Lower plating for a 1.2 m survey boat, 30 a year. Datum: deck top at the bow tip; x to port, y aft, z up, in mm.
- Fit outside frames with aft faces at y 480, 582, 745, 884, 1,005 and 1,200. Their half profile is (146, -178), (198, -116), (198, -2), with both lower corners at R3. Those at 582 and 1,005 stop at z -135, and the one at 884 at z -143.
- The deck rests on the sides at z -2.
- Separate curved plates form the bow sides and bilges ahead of y 470. There the bottom narrows to 113 wide at y 178, then rises at 39 degrees to the stem at z -37.
- Admit pad bosses 34 wide, with R6 corners: x ±115, y 919-967 and 1,089-1,107; x 0, y 612-630 and 752-800.
- Admit 4 mm fins: x ±115, y 735-765, 866-896 and 1,170-1,200; x 0, y 480-500.5 and 564-594.
- Stay watertight in salt water under 10 kPa.

The plating must be light, watertight and weldable to everything that passes through it. I use 2 mm 5052-H32, laser cut and folded.

The longest bay of the bottom between frames is 193 mm. As a strip held at both ends it sees 0.01 x 193²/(2 x 2²) = 47 MPa at 10 kPa, below the roughly 65 MPa yield of annealed metal beside a weld. Above the low frames the sides run up to 453 mm unframed, but stand only 114 mm high between chine fold and deck: 0.01 x 114²/(2 x 2²) = 16 MPa. Ahead of y 480 the bottom runs 300 mm without a frame, held by the bilges at its edges; a pressure test must prove that bay.

Bottom, aft bilges, aft sides and bow facet are all flat, so one plate with five folds makes them. That saves four long seams aft and one across the knee, where the boat touches ground. The inside bend radius is 3 mm. The curved bow surfaces cannot come from these straight folds, so the sides stop at y 470 and the bottom edges follow the neighbouring bilges.

Pad and fin openings are 0.2 mm larger overall than what enters them. The pieces locate themselves, and the gap is small enough to weld.

The model, in CadQuery:

```python
"""Shell. Bottom, bow facet, aft bilges and aft sides, folded from one plate."""

from math import cos, radians, sin, sqrt, tan
import cadquery as cq

LENGTH, BEAM, SHOULDER, CHINE = 1200, 400, 470, 117
DEPTH = 180
SKIN, STOUT, BEND_R = 2, 3, 3  # shell plate, heavier plate, inside bend radius
ROOT_GAP = 0.2  # at every welded seam
ENTRY, STEM, STEM_FLAT = 33, 36, 16  # half angle of the bow, upright part of the stem, unrolled strip beside it
RAKE, BILGE = 39, 50  # slopes of the bow facet and the bilges
BILGE_LEAD = 30  # the roll axis of the bow bilges leads forward by this much from chine to bottom
BULKHEAD_Y = 480
TAB_L = 30
SKEG_T = 4
SKEG_NOSE = 735
SKEG_GAP = (896, 1124)
FIN_SOLE = (570, 594)
THRUSTER_X, THRUSTER_Y = 115, 1010
PAD_W = 40
PAD_SCREW_SPAN = (-50, 88)
PAD_BOSSES = [(-91, -43), (79, 97)]
PAD_BOSS_R = 6
PAD_RIM = 3
SONAR_Y = 690
BATTERY = (100, 140, 75)
BATTERY_Y = 574
SLIDE_PLAY = 0.5
SIDES = (1, -1)  # port, starboard
FLOOR = SKIN - DEPTH  # top of the bottom plate
HALF_IN = BEAM / 2 - SKIN
CHINE_IN = -CHINE + SKIN * tan(radians(90 - BILGE) / 2)
KEEL_IN = HALF_IN - (CHINE_IN - FLOOR) / tan(radians(BILGE))
STEM_CENTRE = cq.Vector(0, BEND_R + SKIN)
BOW_WAY = cq.Vector(sin(radians(ENTRY)), cos(radians(ENTRY)))
BOW_OUT = cq.Vector(cos(radians(ENTRY)), -sin(radians(ENTRY)))
ROLL_START = STEM_CENTRE + BOW_OUT * BEND_R + BOW_WAY * STEM_FLAT
ROLL_END = cq.Vector(HALF_IN, SHOULDER - ROOT_GAP)
BOW_R = (ROLL_END - ROLL_START).Length ** 2 / (2 * (ROLL_START - ROLL_END).dot(BOW_OUT))
BOW_CENTRE = ROLL_START - BOW_OUT * BOW_R
PAD_MIDDLE = sum(PAD_SCREW_SPAN) / 2
PAD_AT = [*[(side * THRUSTER_X, THRUSTER_Y + PAD_MIDDLE, 1) for side in SIDES], (0, SONAR_Y, -1)]  # x, y, 1 facing aft or -1 turned round
SKEGS = [side * THRUSTER_X for side in SIDES]
BATTERY_STOP_Y = BATTERY[1] / 2 + SLIDE_PLAY + STOUT  # the foremost fin tab on the centreline ends this far ahead of the battery's middle
SKEG_TABS = [(y, TAB_L) for y in (SKEG_NOSE, SKEG_GAP[0] - TAB_L, LENGTH - TAB_L)]
FIN_TABS = [(BULKHEAD_Y, BATTERY_Y - BATTERY_STOP_Y - BULKHEAD_Y), (FIN_SOLE[1] - TAB_L, TAB_L)]


def rake_z(y):
    """Height of the inner face of the bow facet at a station."""
    return -STEM - y * tan(radians(RAKE)) + SKIN / cos(radians(RAKE))


def rake_y(z):
    return (rake_z(0) - z) / tan(radians(RAKE))


def breadth(y):
    """Half breadth inside the bow plate at a station."""
    if y < ROLL_START.y:
        return ROLL_START.x - (ROLL_START.y - y) * tan(radians(ENTRY))
    return BOW_CENTRE.x + sqrt(BOW_R ** 2 - (y - BOW_CENTRE.y) ** 2)


BILGE_RUN = cq.Vector(KEEL_IN - breadth(SHOULDER + BILGE_LEAD), -BILGE_LEAD, FLOOR - CHINE_IN)


def skin_point(y, z):
    """The point on the inside of the port bow plating at a station and a height."""
    down = max(0, (z - CHINE_IN) / BILGE_RUN.z)
    return cq.Vector(breadth(y - down * BILGE_RUN.y) + down * BILGE_RUN.x, y, z)


def rake_point(z):
    return skin_point(rake_y(z), z)


def aft_body(keel, floor, side, chine, radius):
    """Solid aft body with rounded bends, from the corners of its section."""
    return (
        cq.Workplane("XZ", origin=(0, SHOULDER, 0))
        .polyline([(-side, -SKIN), (-side, chine), (-keel, floor), (keel, floor), (side, chine), (side, -SKIN)])
        .close()
        .extrude(SHOULDER - LENGTH)
        .edges("|Y and (not >Z)")
        .fillet(radius)
    )


knee = rake_point(FLOOR)
knee_back = BEND_R * tan(radians(RAKE) / 2)
knee_half = knee.x - 2 * ROOT_GAP
flat_half = KEEL_IN - BEND_R * tan(radians(BILGE) / 2)
facet = cq.Plane(origin=(0, knee.y, FLOOR), xDir=(1, 0, 0), normal=(0, sin(radians(RAKE)), cos(radians(RAKE))))
tip_z = rake_z(STEM_CENTRE.y)
edge = [
    facet.toLocalCoords(rake_point(z)) - cq.Vector(ROOT_GAP, 0)
    for z in ((FLOOR + CHINE_IN) / 2, CHINE_IN, (CHINE_IN + tip_z) / 2, tip_z)
]

# aft bottom, bilges and sides
keel_out = KEEL_IN + SKIN * tan(radians(BILGE) / 2)
aft = aft_body(keel_out, -DEPTH, BEAM / 2, -CHINE, BEND_R + SKIN).cut(
    aft_body(KEEL_IN, FLOOR, HALF_IN, CHINE_IN, BEND_R)
)

# port half of the bow: bottom, bend and facet
near, mid, far = [
    skin_point(y, FLOOR) - cq.Vector(ROOT_GAP, 0, FLOOR)
    for y in (knee.y + 2 * knee_back, (knee.y + SHOULDER) / 2, SHOULDER - BEND_R)
]
bottom = (
    cq.Workplane("XY", origin=(0, 0, FLOOR))
    .moveTo(0, knee.y + knee_back)
    .lineTo(knee_half, knee.y + knee_back)
    .lineTo(near.x, near.y)
    .threePointArc(mid, far)
    .lineTo(flat_half, SHOULDER)
    .lineTo(0, SHOULDER)
    .close()
    .extrude(-SKIN)
)
bend = (
    cq.Workplane("XZ", origin=(0, knee.y + knee_back, 0))
    .moveTo(knee_half / 2, FLOOR - SKIN / 2)
    .rect(knee_half, SKIN)
    .revolve(RAKE, (0, FLOOR + BEND_R), (-1, FLOOR + BEND_R))
)
bow_facet = (
    cq.Workplane(facet)
    .moveTo(0, -knee_back)
    .lineTo(knee_half, -knee_back)
    .threePointArc(edge[0], edge[1])
    .threePointArc(edge[2], edge[3])
    .lineTo(0, edge[3].y)
    .close()
    .extrude(-SKIN)
)
bow = bottom.union(bend).union(bow_facet).mirror("YZ", union=True)
shell = aft.union(bow)

# seats of the pads and slots for the fins
for start, end in PAD_BOSSES:
    middle = (start + end) / 2 - PAD_MIDDLE
    seats = (
        cq.Workplane("XY", origin=(0, 0, FLOOR))
        .pushPoints([(x, y + way * middle) for x, y, way in PAD_AT])
        .rect(PAD_W - 2 * PAD_RIM + ROOT_GAP, end - start + ROOT_GAP)
        .extrude(-SKIN)
        .edges("|Z")
        .fillet(PAD_BOSS_R + ROOT_GAP / 2)
    )
    shell = shell.cut(seats)
for fins, tabs in ((SKEGS, SKEG_TABS), ([0], FIN_TABS)):
    for y, length in tabs:
        slots = (
            cq.Workplane("XY", origin=(0, 0, FLOOR))
            .pushPoints([(x, y + length / 2) for x in fins])
            .rect(SKEG_T + ROOT_GAP, length + ROOT_GAP)
            .extrude(-SKIN)
        )
        shell = shell.cut(slots)

result = shell
```
